Between the frame of a lifting suit and the wearer's back goes a plate that spreads the push and anchors the harness. Heights are from the frame's back hinge; forward distances are from the frame's two upright tubes.

- **Clamp:** its flat front is 14 mm forward, centred 351 mm up, with M4 threads 31 mm to each side. A screw tip stands 2 mm proud in its middle.
- **Back:** straight from the shoulder blades down to about 190 mm, then some 40 mm further forward by 60 mm.
- **Belt:** its inner face is 37 mm forward and its top 49 mm up. The plate must pass in front of it while the tubes lean from 10° back to 16° forward.
- **Straps, 25 mm webbing:** two leave upward at 383 mm, 46 mm each side, splayed 29°. Two leave sideways at 210 mm, 55 mm each side.

Expect up to 275 N against the back, and sweat. The top may reach 420 mm. 60 a year.

Sweat and flexing suit polypropylene. At 60 a year a moulded shell wouldn't repay its tool, so the plate is laser-cut from 4 mm sheet and bent hot over a form. That allows only single curves, and two are enough.

The blank is 407 × 130 mm with 22 mm corners. The upper 206 mm stay flat against the clamp. A bend of 20° and one back again, both of radius 60, then bring the lower end 40 mm forward into the small of the back. Its rear face is there 54 mm ahead of the tubes, and still clears the belt when they lean 10° back.

Four slots, 5 × 28 mm, take the webbing. The upper two are turned by 29°, so the straps pull square to them. The side slots leave 10 mm of plate outside them.

Two 4.5 mm holes take the clamp's screws, and a 6.6 mm hole between them clears the screw tip. Two more of that size lie above it.

The part in build123d (millimetres):

```python
"""Back plate. x = 0 is its top edge, 400 mm above the back hinge, and +x runs down it.
z = 0 is its rear face, which lies on the clamp 14 mm ahead of the tubes; +z points to the wearer, and +y to his left."""

import math
from collections import namedtuple
from build123d import *

RIGHT, LEFT = -1, 1
Stance = namedtuple("Stance", "flex spread turn knee knee_side ankle ankle_side")
STANCE = {RIGHT: Stance(47.5, 5, 27, 22.5, -9.5, 13, 2), LEFT: Stance(73, 10, 6, 25.5, -11.5, -5, 11.5)}
RIGHT_HEEL, RIGHT_HEADING = (-404, -59), -74.5
BACK_LEAN = 10.5
HIP_HALF = 235                 # middle of the belt to a hip centre
THIGH = 446                    # hip centre to knee pivot
KNEE_SET_BACK = 16             # the knee's pivot lies behind the leg's own tubes, so that a straight leg locks under load
KNEE_TO_COMB = 50
DOG_LEG = 20                   # the shank stands outside the knee, clear of the calf
SHANK = 350                    # knee comb to ankle pivot
ANKLE_TO_COMB = 45
TOE_OUT = 15                   # twist between hip and knee
HEEL_BLOCK_H = 54
STIRRUP_T = 1.52
GROUND_PAD_T = 3
HEEL_H = HEEL_BLOCK_H + STIRRUP_T + GROUND_PAD_T
STRAP_SLOT = 5
BACK_PIVOT = (-168, 0, 116)
BACK_CLAMP_Z = 351
BACK_CLAMP_T = 14
PLATE_SCREW_Y = 31
PLATE_HOLES, PLATE_HOLE_PITCH = 3, 18
BACK_PLATE_T = 4
BACK_PLATE_W = 130
BACK_PLATE_TOP = 400
BACK_PLATE_CORNER = 22
BACK_PLATE_RUN, BACK_PLATE_TAIL = [(206, 20, 60), (96, -20, 60)], 62
TOP_SLOT, TOP_SLOT_LEAN, RIB_SLOT = (46, 383), 29, (55, 210)
WEB_W = 25
PLY_GAP = 0.5
CLEAR = {4: 4.5, 5: 5.5, 6: 6.6, 8: 9}


def sin(degrees):
    return math.sin(math.radians(degrees))


def cos(degrees):
    return math.cos(math.radians(degrees))


def frame(origin, z_dir, x_dir=None):
    """A place with its z along z_dir, and its x as near to x_dir as can be."""
    z = Vector(z_dir).normalized()
    return Location(Plane(origin, x_dir=x_dir and Vector(x_dir) - z * z.dot(Vector(x_dir)), z_dir=z))


def point(place, x=0, y=0, z=0):
    return (place * Pos(x, y, z)).position


def way(place, x=0, y=0, z=0):
    return (point(place, x, y, z) - place.position).normalized()


Bend = namedtuple("Bend", "line angle radius allowance centre")
Flat = namedtuple("Flat", "start shift fold")


class Blank:
    """A blank that runs along +x with its underside on z = 0. Positive bends fold up.

    run: (flat before the bend, angle, inner radius, skew); tail: the flat after the last bend;
    veer: (from, radius) where its middle line curves to the left; side mirrors skews and veer.
    """

    def __init__(self, thickness, run=(), tail=0, veer=None, side=LEFT):
        self.thickness, self.tail, self.veer, self.side = thickness, tail, veer, side
        self.place, self.bends, self.straights, self.flats = Location(), [], [], [Flat(0, Location(), Location())]
        for step in run:
            self.bend(*step)

    def k(self, radius):
        return 0.38 if radius <= self.thickness else 0.43 if radius <= 3 * self.thickness else 0.5

    def allowance(self, angle, radius):
        return math.radians(abs(angle)) * (radius + self.k(radius) * self.thickness)

    def spine(self, s):
        if not self.veer or s <= self.veer[0]:
            return Pos(s, 0)
        start, radius = self.veer[0], self.side * self.veer[1]
        return Pos(start, radius) * Rot(0, 0, math.degrees((s - start) / radius)) * Pos(0, -radius)

    def fold(self, line, angle, radius, start, shift=Location()):
        allowance, centre = self.allowance(angle, radius), radius + self.thickness if angle > 0 else -radius
        turn = line * Pos(0, 0, centre) * Rot(0, -angle, 0) * Pos(-allowance, 0, -centre) * line.inverse()
        self.bends.append(Bend(line, angle, radius, allowance, centre))
        self.flats.append(Flat(start, shift, self.flats[-1].fold * turn))

    def bend(self, straight, angle, radius, skew=0):
        start, allowance = self.flats[-1].start + straight, self.allowance(angle, radius)
        along = allowance / cos(skew)
        self.straights.append(straight)
        self.fold(self.spine(start + along / 2) * Rot(0, 0, self.side * skew) * Pos(-allowance / 2, 0), angle, radius, start + along)
        return self

    def aim(self, straight, heading, radius):
        """A bend after which the strap runs along heading."""
        to = way(self.on(-1).inverse(), *heading)
        skew = math.degrees(math.atan(to.Y / (to.X - 1)))
        return self.bend(straight, math.degrees(math.atan2(to.Z, to.X * cos(skew) + to.Y * sin(skew))), radius, self.side * skew)

    def land(self, face, radius):
        """A bend after which the strap lies on the plane of face."""
        local = self.on(-1).inverse() * face
        up = way(local, z=1)
        skew = math.degrees(math.atan(up.Y / up.X))
        angle = math.degrees(math.atan2(-up.X * cos(skew) - up.Y * sin(skew), up.Z))
        trial = Blank(self.thickness, [(0, angle, radius, skew)])
        return self.bend((local.position - trial.on(1).position).dot(up) / up.X, angle, radius, self.side * skew)

    def mark(self, flat, s=0):
        """The place in the flat blank that lies s after the start of that flat."""
        return self.flats[flat].shift * self.spine(self.flats[flat].start + s)

    def on(self, flat, s=0):
        """The same place on the underside of the bent and fitted piece."""
        return self.place * self.flats[flat].fold * self.mark(flat, s)

    def end(self, flat):
        return self.on(flat, [*self.straights, self.tail][flat])

    def fit(self, flat, s, place):
        """Moves the piece so that this place of it lies at place."""
        self.place = place * (self.flats[flat].fold * self.mark(flat, s)).inverse()
        return self

    def layer(self, thickness, height, climb=None):
        """A second layer round the same bends, its underside so high above this one's; in the square bend numbered climb it rises on to its own first turn."""
        other, shift = Blank(thickness, (), self.tail, self.veer, self.side), Location()
        other.place, other.straights = self.place * Pos(0, 0, height), self.straights
        for index, ((line, angle, _, allowance, centre), flat) in enumerate(zip(self.bends, self.flats[1:])):
            rise = (thickness + PLY_GAP) * (index == climb)
            height += rise
            radius = centre - height - thickness if angle > 0 else height - centre
            after = shift * line * Pos(other.allowance(angle, radius) - allowance - rise, 0) * line.inverse()
            other.fold(shift * line, angle, radius, flat.start, after)
            shift = after
        return other

    @property
    def length(self):
        return self.mark(-1, self.tail).position.X


def rolled(zone, bend, floor, top):
    """One bend, between two heights in the stock: a sector of a drum, trimmed to the part of the blank that lies in it."""
    def lift(p, z):
        turn = bend.angle * p.X / bend.allowance
        return Vector((bend.centre - z) * sin(turn), p.Y, bend.centre - (bend.centre - z) * cos(turn))

    box = zone.bounding_box()
    spare = 0 if abs(zone.area - bend.allowance * box.size.Y) < 0.001 else 1
    low, high = box.min.Y - spare, box.max.Y + spare
    section = Face(Wire.make_polygon([(0, low, floor), (0, high, floor), (0, high, top), (0, low, top)]))
    drum = Solid.revolve(section, abs(bend.angle), Axis((0, 0, bend.centre), (0, -bend.angle, 0)))
    if not spare:
        return drum
    knives = []
    for edge in zone.edges():
        steps = max(8, int(abs(bend.angle) * edge.bounding_box().size.X / bend.allowance / 8))
        points = [edge @ (i / steps) for i in range(steps + 1)]
        if min(max(abs(p.X - end) for p in points) for end in (0, bend.allowance)) > 0.0001:
            rails = [Edge.make_spline([lift(p, z) for p in points], parameters=list(range(steps + 1))) for z in (floor - 0.3, top + 0.3)]
            knives.append(Face.make_surface_from_curves(*rails))
    inside = lift(inner_point(zone), (floor + top) / 2)
    return next(bit for bit in drum.split(Compound(knives), keep=Keep.ALL) if bit.is_inside(inside))


def inner_point(face):
    corners, triangles = face.tessellate(0.1)
    a, b, c = max(([corners[i] for i in triangle] for triangle in triangles), key=lambda t: (t[1] - t[0]).cross(t[2] - t[0]).length)
    return (a + b + c) / 3


def bend_zone(bend):
    return Face.make_rect(bend.allowance, 170, Plane(bend.line * Pos(bend.allowance / 2, 0)))


def bent(blank, outline, layer=None):
    """The piece that this outline gives when it is cut from the blank's stock and bent; layer: only between these two heights."""
    bits, (floor, top) = [], layer or (0, blank.thickness)
    for face in outline.cut(*map(bend_zone, blank.bends)).faces():
        before = [point(bend.line.inverse(), *inner_point(face)).X < 0 for bend in blank.bends]
        bits.append(Solid.extrude(face, (0, 0, top - floor)).moved(blank.flats[[*before, True].index(True)].fold * Pos(0, 0, floor)))
    for bend, flat in zip(blank.bends, blank.flats):
        for zone in (outline.intersect(bend_zone(bend)) or Compound()).faces():
            bits.append(rolled(zone.moved(bend.line.inverse()), bend, floor, top).moved(flat.fold * bend.line))
    with BuildPart() as piece:
        add(bits[0].fuse(*bits[1:], tol=0.0001) if len(bits) > 1 else bits[0])
    return piece.part


Leg = namedtuple("Leg", "rod_end thigh upper link lower shank ladder ankle foot")


def leg_chain(side, hips):
    stance = STANCE[side]
    thigh = hips * Pos(0, side * HIP_HALF, 0) * Rot(0, -stance.flex, 0) * Rot(side * stance.spread, 0, 0) * Rot(0, 0, side * stance.turn)
    upper = thigh * Pos(-KNEE_SET_BACK, 0, -THIGH)
    link = upper * Rot(0, stance.knee, 0)
    lower = link * Pos(KNEE_SET_BACK, 0, -KNEE_TO_COMB) * Rot(side * stance.knee_side, 0, 0)
    shank = lower * Pos(0, side * DOG_LEG, 0)
    ladder = shank * Pos(0, 0, -SHANK)
    ankle = ladder * Rot(0, -stance.ankle, 0)
    foot = ankle * Pos(0, 0, -ANKLE_TO_COMB) * Rot(side * stance.ankle_side, 0, 0)
    return Leg(thigh * Rot(0, 0, -side * TOE_OUT), thigh, upper, link, lower, shank, ladder, ankle, foot)


SIDES = (RIGHT, LEFT)
HIPS = Pos(*RIGHT_HEEL, HEEL_H) * Rot(0, 0, RIGHT_HEADING) * leg_chain(RIGHT, Location()).foot.inverse()
BACK = HIPS * Pos(BACK_PIVOT) * Rot(0, BACK_LEAN, 0)
BACK_PLATE = Blank(BACK_PLATE_T, BACK_PLATE_RUN, BACK_PLATE_TAIL).fit(0, 0, BACK * frame((BACK_CLAMP_T, 0, BACK_PLATE_TOP), (1, 0, 0), (0, 0, -1)))
START = (Align.MIN, Align.CENTER)


def back_plate_pattern():
    blank, clamp = BACK_PLATE, BACK_PLATE_TOP - BACK_CLAMP_Z
    with BuildSketch() as flat:
        RectangleRounded(blank.length, BACK_PLATE_W, BACK_PLATE_CORNER, align=START)
        for side in SIDES:
            top = Pos(BACK_PLATE_TOP - TOP_SLOT[1], side * TOP_SLOT[0]) * Rot(0, 0, -side * TOP_SLOT_LEAN) * Pos(STRAP_SLOT / 2, 0)
            rib = Pos(BACK_PLATE_TOP - RIB_SLOT[1], side * (RIB_SLOT[0] - STRAP_SLOT / 2)) * Rot(0, 0, 90)
            with Locations(top, rib):
                RectangleRounded(STRAP_SLOT, WEB_W + 3, 1.2, mode=Mode.SUBTRACT)
            with Locations((clamp, side * PLATE_SCREW_Y)):
                Circle(CLEAR[4] / 2, mode=Mode.SUBTRACT)
        with Locations(*((clamp - i * PLATE_HOLE_PITCH, 0) for i in range(PLATE_HOLES))):
            Circle(CLEAR[6] / 2, mode=Mode.SUBTRACT)
    return blank, flat.face()


result = bent(*back_plate_pattern())
```
